- Holds two wire bundles still inside a robot's base, just before they rise into a turning joint. Beyond this point they twist by ±170°.
- It hangs from a machined face that looks down, which is the datum. Two M4 threads in that face stand 16 apart.
- The bundles run parallel to the line of the threads, with their centres 64 below the face. Seen along them, one lies 21 to one side of that line and the other 1 to the same side, so their centres are 20 apart.
- Each bundle is fastened with a common cable tie.
- A cover closes the room 85 below the face.
- Expect 20 N sideways from the twisting wires.
- 300 a year, in a closed, dry room.

The bundles leave a gap between them, so one upright leg can stand there and serve both. I make an angle from 1.9 mm DC01 sheet: laser-cut, bent once and zinc-plated.

The flat of the foot is 30 by 13, with two 4.5 holes set 8 from the start of the bend, where the screw heads clear it. The leg reaches 76 down, 9 short of the cover.

A slot of 8 x 3 lies 52 below the face. A tie goes through it and round the leg's end, so the bundle sits halfway between, at 64.

With 20 N sideways at that height the bend sees 20 × 64 / (30 × 1.9² / 6) = 71 MPa, and the leg gives about half a millimetre. The sheet's edges lie close to the wires, so the bundles want a sleeve where they pass. The ties bear on those edges too, where no sleeve helps, and sharp from the laser they could cut in. So the sheet's outline and the slot are broken by 0.3 on both faces before plating.

The part in CadQuery (millimetres):

```python
"""Base tie bracket, drawn upside down: its foot lies against the machined face at z = 0, and z counts downward from there."""

import cadquery as cq

CLEAR = {3: 3.4, 4: 4.5, 5: 5.5, 6: 6.6, 8: 9, 10: 11, 12: 13.5, 16: 17.5}

SHEET = 1.9  # thickness
EDGE_BREAK = 0.3  # on the cut edges, as the ties bear on them
TIE_W, TIE_FOOT, TIE_LEG, TIE_AT, TIE_HOLES = 30, 13, 56, 44, [(-8, 8), (8, 8)]
BASE_TIE_DROP = 20  # added to TIE_LEG and TIE_AT: the leg ends at 76, and the bundles lie at 64

longer = BASE_TIE_DROP
inner, outer = SHEET, 2 * SHEET  # bend radii
height = TIE_LEG + longer
slot_z = TIE_AT + longer - 12

# foot, bend and leg
bracket = (
    cq.Workplane("YZ")
    .moveTo(TIE_FOOT, 0)
    .lineTo(0, 0)
    .tangentArcPoint((-outer, outer), relative=False)
    .lineTo(-outer, height)
    .lineTo(-inner, height)
    .lineTo(-inner, outer)
    .tangentArcPoint((0, SHEET), relative=False)
    .lineTo(TIE_FOOT, SHEET)
    .close()
    .extrude(TIE_W / 2, both=True)
)

holes = cq.Workplane("XY").pushPoints(TIE_HOLES).circle(CLEAR[4] / 2).extrude(SHEET)
slot = cq.Workplane("XZ").center(0, slot_z).slot2D(5 + 3, 3).extrude(2 * SHEET)
bracket = bracket.cut(holes).cut(slot)

# Breaks both edges of the sheet's cut outline and of its slot, round the bend too.
bracket = (
    bracket.faces("<X or >X or >Y or >Z")
    .edges()
    .filter(lambda e: e.Length() > 1.01 * SHEET)
    .chamfer(EDGE_BREAK)
)
bracket = (
    bracket.edges(cq.selectors.BoxSelector((-5, -outer - 1, slot_z - 3), (5, 0, slot_z + 3)))
    .edges("|X")
    .chamfer(EDGE_BREAK)  # it runs on round the slot's ends
)

result = bracket
```
